- Front right corner post of a robot packing cell; it also carries one door and the edge of the side panes.
- Datum: the post's own vertical axis, heights from the floor.
- Below: a 100 x 100 mm foot plate, top at 80. Above: 100 mm square roof beams, underside at 2,100.
- Front face: two door hinges centred at 900 and 1,850, each with three 5.5 mm holes 20 apart, 28 mm from the axis toward the door.
- Outer face: panes with 7 mm holes 25 mm behind the axis, at 310, 650, 730, 1,020, 1,170, 1,270, 1,620 and 2,060.
- A sill and a door stop join the inner face; two rails join the back.
- Load: 4.4 kN down when the cell rocks on two feet; 150 N sideways at the top, reversing with the robot.
- Dry hall. 60 a year.

Sway matters here, not strength. I take 100 x 100 x 5 square tube in S235, which matches the foot plate and the beams. Its section of 1,836 mm² carries 4.4 kN at 2.4 MPa. Hinged at the floor and held square at the top, it moves 150 x 2,020³ / (3 x 210,000 x 2.7 million) = 0.7 mm, and the sill and rails reduce that.

The tube is sawn to 2,020 mm and welded between plate and beams. That closes both ends; a 6.5 mm hole low in the back face helps the threaded holes to let hot air out during welding.

The 5 mm wall takes M5 threads directly: six for the hinges and eight for the panes. Nuts could not be reached inside a closed tube. A jig places all fourteen, since doors and panes must fit without adjustment on site. The post is coated with the whole cell after welding.

The model, in CadQuery:

```python
"""Right door post."""

import cadquery as cq

CELL, CELL_TOP = 1500, 2200
POST, WALL, TUBE_R = 100, 5, 10
POST_AT = (CELL - POST) / 2
POST_TOP = CELL_TOP - POST
FOOT_Z = 60
FOOT_PLATE = 20
POST_Z = FOOT_Z + FOOT_PLATE
VENT = 6.5  # lets hot air out of a closed tube while it is welded
GUARD_SCREW_AT = 675
SIDE_GUARD_ZS = (1170, 1270, 1620, 2060)
LANE_GUARD_ZS = (730, 1020)
SKIRT_ZS = (310, 650)
HINGE_ZS = (900, 1850)
HINGE_HOLE_X, HINGE_HOLE_ZS = 22, (-20, 0, 20)


def box_section(z, w, h, wall, r, length):
    outer = cq.Workplane("XY", origin=(0, 0, z)).rect(w, h).extrude(length).edges("|Z").fillet(r)
    inner = (
        cq.Workplane("XY", origin=(0, 0, z))
        .rect(w - 2 * wall, h - 2 * wall)
        .extrude(length)
        .edges("|Z")
        .fillet(r - wall)
    )
    return outer.cut(inner)


def post(front, side):
    """A post about its own axis, with heights from the floor; tapped holes (across, z) in its front and right side."""
    return (
        box_section(POST_Z, POST, POST, WALL, TUBE_R, POST_TOP - POST_Z)
        .copyWorkplane(cq.Workplane("XZ", origin=(0, -POST / 2, 0)))
        .pushPoints(front)
        .hole(5, WALL)
        .copyWorkplane(cq.Workplane("YZ", origin=(POST / 2, 0, 0)))
        .pushPoints(side)
        .hole(5, WALL)
        .copyWorkplane(cq.Workplane("ZX", origin=(0, POST / 2, 0)))
        .pushPoints([(POST_Z + POST, 0)])
        .hole(VENT, WALL)
    )


hinges = [(HINGE_HOLE_X - POST / 2, z + up) for z in HINGE_ZS for up in HINGE_HOLE_ZS]

result = post(front=hinges, side=[(POST_AT - GUARD_SCREW_AT, z) for z in SKIRT_ZS + LANE_GUARD_ZS + SIDE_GUARD_ZS])
```
